This wheel drives the rubber track of an outdoor robot, in mud and grit, with up to 180 N·m when the brake catches. Measured outward from the robot's middle plane, it sits on a 50 mm axle against a shoulder at 251 mm, with a 14 x 9 mm key from 253 to 303 mm, and at 303 mm it meets a second wheel that it must turn through two 6.1 mm holes on a 61 mm circle; the 80 mm wide track is centred at 265 mm, lies at 119 mm radius with its cords 3 mm further out, and has horns every 42.6 mm, 15 mm high, tapering from 23 x 21 mm at the root to 9 x 15 mm, the second figure being across the track. We need 200 a year, and they should be light.

The tooth count follows from the track: 2π x 122 / 42.6 = 18. I turn the wheel from 6061-T6, mill the gaps and broach the keyway, which needs no casting tool for 200 pieces.

Mud packed under the horns would lift the track. Each gap therefore keeps a 3 mm cheek on one side only, inboard and outboard by turns. The cheeks guide the horns with 0.5 mm of play, and mud leaves by the open side. The band rests on thin paddles, 76 mm wide.

A 6 mm web with six 54 mm windows joins the rim to a 72 mm hub. At 180 N·m the key presses with 7.2 kN on 3.5 x 36 mm, or 57 MPa, which this alloy bears. Two 6 mm dowels, pressed 11 mm into the hub's end, turn the second wheel. They sit at right angles to the keyway, where the hub wall is whole.

The part in CadQuery (millimetres):

```python
"""Main wheel."""

import math
import cadquery as cq

WHEEL_R = 119
WHEEL_TEETH = 18
HORN_WAY = 22
MAIN_Y = 265
PADDLE_R, RING_R, RING_WIDTH, WEB, WHEEL_HUB_D = 113, 98, 28, 6, 72
NOTCH_R, NOTCH_AT, NOTCH_FLANK = 6.5, 107.5, 27
WINDOWS, WINDOW_D, WINDOW_CIRCLE = 6, 54, 134
DOWEL = (6, 20)
DOWEL_CIRCLE = 61
DOWEL_DEPTH = 11
MAIN_RIM = (MAIN_Y - 38, MAIN_Y + 38)
MAIN_HUB = (MAIN_Y - RING_WIDTH / 2, MAIN_RIM[1])
AXLE_D = 50
KEY = (14, 9)
KEY_DEPTH = 5.5
KEYWAY_TO = AXLE_D / 2 - KEY_DEPTH + KEY[1] + 0.3
PRESS = 0.03


def polar(r, degrees):
    return r * math.cos(math.radians(degrees)), r * math.sin(math.radians(degrees))


def notch(at, radius, flank, depth):
    """A tooth gap that opens toward +x: a round root about (at, 0) and straight flanks."""
    (x, y), (dx, dy) = polar(radius, 90 + flank), polar(depth, flank)
    return (
        cq.Workplane("XY")
        .moveTo(at + x, y)
        .threePointArc((at - radius, 0), (at + x, -y))
        .lineTo(at + x + dx, -y - dy)
        .lineTo(at + x + dx, y + dy)
        .close()
    )


def rim_section(middle, rim):
    """Thin paddles carry the band, and a ring in the middle takes its horns."""
    inner, outer = middle - RING_WIDTH / 2, middle + RING_WIDTH / 2
    return [
        (PADDLE_R, inner),
        (PADDLE_R, rim[0]),
        (WHEEL_R - 1, rim[0]),
        (WHEEL_R, rim[0] + 1),
        (WHEEL_R, rim[1] - 1),
        (WHEEL_R - 1, rim[1]),
        (PADDLE_R, rim[1]),
        (PADDLE_R, outer),
        (RING_R, outer),
    ]


def wheel_section(middle, rim, hub):
    """A track wheel: a web at the ring's inner face leads to the hub."""
    web = middle - RING_WIDTH / 2 + WEB
    bore = AXLE_D / 2
    return [
        (bore, hub[0] + 0.8),
        (bore + 0.8, hub[0]),
        *rim_section(middle, rim),
        (RING_R, web),
        (WHEEL_HUB_D / 2, web),
        (WHEEL_HUB_D / 2, hub[1]),
        (bore + 0.8, hub[1]),
        (bore, hub[1] - 0.8),
    ]


def track_wheel(section, middle, rim):
    """Each tooth gap keeps a cheek of the ring, inboard and outboard by turns; the cheeks guide the horns, and mud leaves by the open side."""
    wheel = cq.Workplane("XZ").polyline(section).close().revolve(360, (0, 0, 0), (0, 1, 0))
    for side, first in ((1, 0), (-1, 360 / WHEEL_TEETH)):
        for start, direction in ((HORN_WAY / 2, side), (RING_WIDTH / 2, -side)):
            gap = (
                notch(NOTCH_AT, NOTCH_R, NOTCH_FLANK, 20)
                .extrude(direction * (rim[1] - rim[0]))
                .translate((0, 0, middle - side * start))
            )
            for k in range(WHEEL_TEETH // 2):
                angle = first + 720 * k / WHEEL_TEETH
                wheel = wheel.cut(gap.rotate((0, 0, 0), (0, 0, 1), angle))
    windows = (
        cq.Workplane("XY")
        .polarArray(WINDOW_CIRCLE / 2, 30, 360, WINDOWS)
        .circle(WINDOW_D / 2)
        .extrude(rim[1])
    )
    return wheel.cut(windows)


MAIN_SECTION = wheel_section(MAIN_Y, MAIN_RIM, MAIN_HUB)

keyway = cq.Workplane("XY").rect(KEYWAY_TO, KEY[0]).extrude(MAIN_HUB[1]).translate((KEYWAY_TO / 2, 0, 0))
dowels = (
    cq.Workplane("XY", origin=(0, 0, MAIN_HUB[1]))
    .polarArray(DOWEL_CIRCLE / 2, 90, 360, 2)
    .circle((DOWEL[0] - PRESS) / 2)
    .extrude(-DOWEL_DEPTH)
)

result = track_wheel(MAIN_SECTION, MAIN_Y, MAIN_RIM).cut(keyway).cut(dowels)
```
